- Shields three motor leads where they run along the top of a quadcopter's arm.
- Datum: the arm's top face, x outward from the frame's centre.
- The leads are 1.8 mm thick and lie side by side at a pitch of 1.9 mm. They come down onto the arm by x 46.5.
- The arm is at least 12 mm wide. Along its middle, under the leads, it has windows up to 8 mm wide. The frame plate above the arm ends at x 37, and the spinning motor bell begins at x 108.
- Load: propeller wash, grass and light knocks. Blades pass well above.
- It must come off without damage to the leads when an arm or motor is changed.
- Forty thousand a year, four to an aircraft, so each should cost very little.

Nothing changes along the leads, so one constant section will do. I have a channel extruded in polycarbonate, which is tough in thin walls, and saw it to length. There is no mould for the piece, and no work after the saw.

Three leads take 5.6 mm side by side. The channel is 8.2 mm wide at its mouth and 3 mm deep inside, so it drops over them without pinching. Outside it is 4 mm high and tapers from 11 mm at the foot to 9 mm on top, so it stays on the 12 mm arm and grass slides off. The roof is 1 mm thick. The feet widen to 1.4 mm, to give double-sided tape something to hold, and tape peels off for a repair. They stand 8.2 mm apart, so they land on metal beside the arm's windows.

At 51 mm long it starts just before the leads lie flat on the arm, at x 45.5, and ends at 96.5, more than 11 mm short of the bell.

CAD program (CadQuery, mm):

```python
"""Wire cover. x = 0 is its inner end, 45.5 from the frame's centre; z = 0 is the arm's top face."""

import cadquery as cq

COVER_L = 51
COVER_W = 11
COVER_TOP_W = 9
COVER_H = 4
COVER_WALL = 1


def both_sides(half):
    """The corners of a right half, and their mirror image about Y."""
    return half + [(-x, y) for x, y in reversed(half)]


def wire_cover_section():
    foot, top, wall = COVER_W / 2, COVER_TOP_W / 2, COVER_WALL
    return both_sides([(top - wall * 0.7, COVER_H - wall), (foot - wall * 1.4, 0), (foot, 0), (top, COVER_H)])


result = cq.Workplane("YZ").polyline(wire_cover_section()).close().extrude(COVER_L)
```
